Inside a pump's unloader, a check valve's seat must be kept in place while pressure from around the valve reaches a control passage. This part does both. Datum: the seat's flange face.

- The seat has a 12.4 mm spigot, 1 mm high, on a 15.5 mm flange.
- An outlet fitting's flat end, 15.8 mm outside and 10 mm inside, stands 5.5 mm from the datum.
- The chamber round the part is 17 mm in diameter. The control passage opens in its wall.
- A valve of 9.9 mm diameter slides along the axis inside.
- The passage needs only a few drops at each change, at up to 241 bar. Pressure is the same inside and outside the part.
- Water up to 60 °C; 4,000 a year.

Equal pressure on both sides means the wall carries no hoop load, so a plain brass ring does the job. I turn it from C360 and part it off at 5.5 mm, the distance between seat and fitting.

The 12.5 mm bore slips over the seat's spigot, which centres it, and leaves 1.3 mm round the sliding valve. The outside is 15.5 mm, equal to the flange. That gives a 1.5 mm wall and keeps a 0.75 mm gap to the chamber, through which water can reach the control passage at any angle.

One 2.5 mm hole, drilled straight across at mid-length, opens both sides. It leaves 1.5 mm of metal at either end, and the ring can go in either way round.

The model, in CadQuery:

```python
"""Collar."""

import cadquery as cq

BOSS_X = 31.5
SPIGOT_L = 10
CHECK_X = 14
CHECK_FLANGE = 15.5
COLLAR_BORE = 12.5
COLLAR_HOLE = 2.5
CHECK_END = BOSS_X - SPIGOT_L

length = CHECK_END - CHECK_X - 2

cross_hole = (
    cq.Workplane("XZ", origin=(0, 0, length / 2))
    .circle(COLLAR_HOLE / 2)
    .extrude(CHECK_FLANGE, both=True)
)

result = (
    cq.Workplane("XY")
    .circle(CHECK_FLANGE / 2)
    .circle(COLLAR_BORE / 2)
    .extrude(length)
    .cut(cross_hole)
)
```
